Slices of meat fall into a pan, and some land short of it. This part is the front of a removable rim that leads them back in. Take x from the pan's left side, y rearward from its front wall and z up from its top edge. The pan is 572 mm wide with 1.2 mm walls. The rim drops on 10 mm forward of its final place and then slides back. Side pieces meet this one along two slanting lines: from (-16, -22, 1.2) to (-99, -141, 46) at the left, and from (594, -22, 1.2) to (650, -141, 46) at the right. Behind these they meet it flat on the pan's edge, from (-14, -20, 1.2) to (3, 14, 1.2) and from (592, -20, 1.2) to (569, 14, 1.2). It is lifted off and washed every day by hand. We need 150 a year.

Slices should slide inward and fat should not creep out over the pan's wall. I laser-cut and fold one sheet of 1.2 mm stainless steel 304, passivated after welding because it touches food. Laser-cut edges would cut the hands that wash it, so all are deburred and rounded by about 0.3 mm before folding.

A flat ledge lies on the pan's edge. From it a flare rises 45 mm over 119 mm, about 21 degrees, toward the front. Its outer edge turns down 11 mm, which stiffens it.

At the back a 12 mm lip hangs inside the pan, so fat drips into it. The lip's rear face is 14 mm behind the pan's front face. When the rim is dropped on 10 mm forward, 1.6 mm is still left between lip and wall.

Both ends follow the seams to the side pieces, and are relieved where the bends meet. The flare is set back 0.2 mm for welding; the ledge butts against the side pieces.

The reliefs at the flare's foot leave a hole of about 3 by 5 mm at each corner. Both holes lie outside the pan, so fat would drip onto the bench. I have them closed with filler rod over a copper backing bar when the seams are welded, and ground flush. The reliefs at the flare's outer edge leave a wider gap at each corner, about 5 mm across, where a hand could catch when the rim is washed. A small piece of the same sheet is welded into each and ground smooth. Only then is the rim passivated.

The part in OpenSCAD (millimetres):

```openscad
// Surround front. The pan's left side is at x = 256, its front face at y = -95 and its top edge at z = 168; the axes point as in the brief.

$fn = 96;
eps = 0.01;

THIN = 1.2;
PAN_X0 = 256;
PAN_X1 = 828;
PAN_Y0 = -95;
PAN_Z1 = 168;
CATCH_RUN = 10;
RIM_X0 = 157;
RIM_X1 = 906;
RIM_Y0 = -236;
RIM_Z = 214;

LEDGE_Z = PAN_Z1 + THIN;
LEDGE_X0 = PAN_X0 - 16;
LEDGE_X1 = PAN_X1 + 22;
LEDGE_Y0 = PAN_Y0 - 22;
RIM_LIP = 5;
RIM_DROP = 11;
RELIEF = 2;
MOUTH_X0 = PAN_X0 + 3;
MOUTH_X1 = PAN_X1 - 3;
MOUTH_Y0 = PAN_Y0 + CATCH_RUN + 4;

// The flare's and the lip's slopes, and the flare's length between its fold lines
flare_tilt = atan2(RIM_Z - LEDGE_Z, LEDGE_Y0 - RIM_Y0);
lip_tilt = atan2(RIM_DROP, RIM_LIP);
flare_run = norm([RIM_Y0 - LEDGE_Y0, RIM_Z - LEDGE_Z]);
lip_run = norm([RIM_LIP, RIM_DROP]);

// Distance from each fold line to the start of its bend
ledge_setback = THIN * tan(flare_tilt / 2);
rim_setback = 2 * THIN * tan((flare_tilt + lip_tilt) / 2);
mouth_setback = 2 * THIN;

// The flange at the mouth
flange_x0 = MOUTH_X0 + 16;
flange_x1 = MOUTH_X1 - 16;
flange_height = 12;

function polar(r, a) = r * [cos(a), sin(a)];

// A flare's edge along a welded corner, relieved at both bends.
function mitre(foot, rim, back) =
    let (a = [foot, 0], b = [rim, -flare_run], way = [back, 0], seam = 0.2)
    [a + way * RELIEF, a + (b - a) * 0.02 + way * seam, b - (b - a) * 0.03 + way * seam, b + way * 2 * RELIEF];

function reversed(points) = [for (i = [len(points) - 1 : -1 : 0]) points[i]];

// Sheet below the plane of its outline
module panel() {
    translate([0, 0, -THIN])
        linear_extrude(THIN)
            children();
}

// Bend with an inside radius of THIN, about a centre in the YZ plane, from angle a0 to a1
module bend(x0, x1, centre, a0, a1) {
    steps = ceil($fn * (a1 - a0) / 360);
    angles = [for (i = [0 : steps]) a0 + (a1 - a0) * i / steps];
    translate([x0, centre[0], centre[1]])
        rotate([90, 0, 90])
            linear_extrude(x1 - x0)
                polygon(concat(
                    [polar(2 * THIN, a0) + polar(eps, a0 - 90)],
                    [for (a = angles) polar(2 * THIN, a)],
                    [polar(2 * THIN, a1) + polar(eps, a1 + 90),
                     polar(THIN, a1) + polar(eps, a1 + 90)],
                    [for (a = reversed(angles)) polar(THIN, a)],
                    [polar(THIN, a0) + polar(eps, a0 - 90)]
                ));
}

module ledge() {
    front = LEDGE_Y0 + ledge_setback;
    notch = 1.5 * THIN;
    translate([0, 0, LEDGE_Z])
        panel()
            difference() {
                polygon([
                    [LEDGE_X0 + RELIEF, front],
                    [LEDGE_X1 - RELIEF, front],
                    [LEDGE_X1 - RELIEF, LEDGE_Y0 + RELIEF],
                    [MOUTH_X1, MOUTH_Y0],
                    [MOUTH_X0, MOUTH_Y0],
                    [LEDGE_X0 + RELIEF, LEDGE_Y0 + RELIEF]
                ]);
                translate([flange_x0 - notch, MOUTH_Y0 - mouth_setback])
                    square([flange_x1 - flange_x0 + 2 * notch, mouth_setback + 1]);
                // Reliefs where the flange ends inside the blank
                for (x = [flange_x0 - notch, flange_x1])
                    translate([x, MOUTH_Y0 - mouth_setback - THIN])
                        square([notch, mouth_setback + THIN + 1]);
            }
}

module flare() {
    translate([0, LEDGE_Y0, LEDGE_Z])
        rotate([-flare_tilt, 0, 0])
            panel()
                intersection() {
                    polygon(concat(mitre(LEDGE_X1, RIM_X1, -1), reversed(mitre(LEDGE_X0, RIM_X0, 1))));
                    translate([RIM_X0 - 10, -flare_run + rim_setback])
                        square([RIM_X1 - RIM_X0 + 20, flare_run - rim_setback - ledge_setback]);
                }
}

module lip() {
    translate([0, RIM_Y0, RIM_Z])
        rotate([lip_tilt, 0, 0])
            panel()
                difference() {
                    polygon([
                        [RIM_X0 + 2 * RELIEF, 0],
                        [RIM_X1 - 2 * RELIEF, 0],
                        [RIM_X1 + RIM_LIP - 1.3, -lip_run],
                        [RIM_X0 - RIM_LIP + 1.3, -lip_run]
                    ]);
                    translate([RIM_X0 - 10, -rim_setback])
                        square([RIM_X1 - RIM_X0 + 20, rim_setback + 1]);
                }
}

module flange() {
    translate([flange_x0, MOUTH_Y0 - THIN, LEDGE_Z - flange_height])
        cube([flange_x1 - flange_x0, THIN, flange_height - mouth_setback]);
}

// Not drawn: all edges are rounded by about 0.3 before folding, and the corners' reliefs are closed when the seams are welded
union() {
    ledge();
    flare();
    lip();
    flange();

    // Ledge to flare
    bend(LEDGE_X0 + RELIEF, LEDGE_X1 - RELIEF,
         [LEDGE_Y0 + ledge_setback, LEDGE_Z + THIN],
         270 - flare_tilt, 270);

    // Flare to lip
    bend(RIM_X0 + 2 * RELIEF, RIM_X1 - 2 * RELIEF,
         [RIM_Y0, RIM_Z] + polar(rim_setback, -flare_tilt) + polar(2 * THIN, 270 - flare_tilt),
         90 - flare_tilt, 90 + lip_tilt);

    // Ledge to flange
    bend(flange_x0, flange_x1,
         [MOUTH_Y0 - mouth_setback, LEDGE_Z - mouth_setback],
         0, 90);
}
```
